Two of these a year let a forklift pick up a wheeled spacecraft base that weighs 1,396 kg loaded. Each is welded under the base's flat floor, whose underside is 280 mm above the ground, with its centre 460 mm from the middle of the base. It has to guide a fork up to 200 mm wide and 60 mm thick from either end, and leave at least 150 mm to the ground. The load comes down through four posts on the floor, 800 mm fore and aft of the middle and 600 mm to each side. Nothing may stick out beyond the base's rim, which has a radius of 1,340 mm.

A closed box guides the fork on all four sides and is stiff by itself, so I make it 300 × 110 × 5 in aluminium 6061-T6. No stock tube has that size, and two a year don't pay for a die, so it is welded from four strips of 5 mm plate: two 300 mm wide, with two 100 mm wide upright between them. The program still draws the rounded corners of a tube; they must be changed to square ones before it is made. The 290 × 100 opening leaves 45 mm each side of the widest fork and 40 mm of height. Below the 280 mm floor the 110 mm depth leaves 170 mm to the ground.

At 2,300 mm long its outer corners stay at a radius of 1,302 mm, inside the rim. Its outer side wall runs 605 to 610 mm from the middle, under the posts, so their load goes straight into an upright web.

If a fork bore only at mid-length, a quarter of the weight at 800 mm would give 3.4 × 0.8 = 2.7 kN m. On a section modulus of 166 cm³ that is 17 MPa, low even beside a weld.

CAD program (CadQuery, mm):

```python
"""Fork pocket, drawn standing on one end: z runs along it, x across it and y over its height.

The origin is the middle of that end, not the middle of the base.
"""

import cadquery as cq

POCKET_W = 300
POCKET_H = 110
POCKET_L = 2300
BOX_WALL = 5
width = POCKET_W
height = POCKET_H
wall = BOX_WALL
length = POCKET_L

outer = cq.Workplane("XY").rect(width, height).extrude(length).edges("|Z").fillet(2 * wall)
inner = (
    cq.Workplane("XY")
    .rect(width - 2 * wall, height - 2 * wall)
    .extrude(length)
    .edges("|Z")
    .fillet(wall)
)

result = outer.cut(inner)
```
